A worm gear motor has to hang under the edge of a drive plate, and this part joins the two. Both have their front faces in one plane, and the part lies on them. Origin: the motor's shaft; x across, to the left as seen from the front, y up.

The gearbox covers x -14.5 to 31.5 and y ±16. It has a boss 10 mm across and 0.8 high round the shaft, and M3 threads, 6 deep, at x = -8 and 25, y = ±9. The drive plate begins at y = 17, with 3.4 mm holes at (-18, 22.5) and (30, 22.5), screwed from its rear. A gear's hub, 22 mm across, turns at (0, 39) in front of that plane. The motor's own pinion begins 4 mm in front of it.

In a jam the pinion's teeth push with up to 80 N, about 13 mm in front of the part. Dry clean room. 40 a year.

Gearbox and drive plate share a plane, so a flat plate across both is all it takes. It is 3 mm stainless 304, laser cut and drilled in a jig, and leaves 1 mm to the pinion.

The outline is 60 x 43 mm. Its top edge stops at y = 27, 1 mm under the turning hub, and still overlaps the drive plate by 10 mm. An 11 mm hole clears the gearbox's boss.

Four countersunk M3 screws enter the gearbox from the front. Two M3 threads in the top corners take the screws that come through the drive plate from the rear, so the motor and this part come off together.

The jam load bends the plate between its two fixings: 80 x 13 / (60 x 3² / 6) = 12 MPa, so 3 mm is ample.

The model, in CadQuery:

```python
"""Gear motor mount; it hangs from the drive plate. Origin on the gear motor's shaft, in the part's front face.

z runs to the rear, so x runs to the left as seen from the front.
"""

import cadquery as cq

CLEARANCE = {2: 2.4, 3: 3.4, 4: 4.5, 5: 5.5, 6: 6.6}
MODULE = 1
GEAR_TEETH = 52
PINION_TEETH = 26
GEAR_HUB = 22
JACK_Y, PINION_V = MODULE * GEAR_TEETH / 2, -MODULE * (GEAR_TEETH + PINION_TEETH) / 2
MOUNT_T, MOUNT_SCREWS = 3, [(JACK_Y - 18, -16.5), (JACK_Y + 30, -16.5)]
WORM_SCREWS = [(x, y) for x in (-25, 8) for y in (-9, 9)]


def shifted(points, by):
    return [(x + by[0], y + by[1]) for x, y in points]


mount = (
    cq.Workplane("XY")
    .box(36 + 24, -PINION_V - GEAR_HUB / 2 - 1 + 16, MOUNT_T, centered=False)
    .translate((-24, -16, 0))
    .edges("|Z")
    .fillet(3)
    .faces(">Z")
    .workplane(origin=(0, 0, 0))
    .hole(2 * 5.5)
    .pushPoints(shifted(MOUNT_SCREWS, (-JACK_Y, -PINION_V)))
    .hole(3)
    .faces("<Z")
    .workplane(origin=(0, 0, 0))
    .pushPoints([(-x, y) for x, y in WORM_SCREWS])
    .cskHole(CLEARANCE[3], 2 * 1.12 * 3, 90)
)

result = mount
```
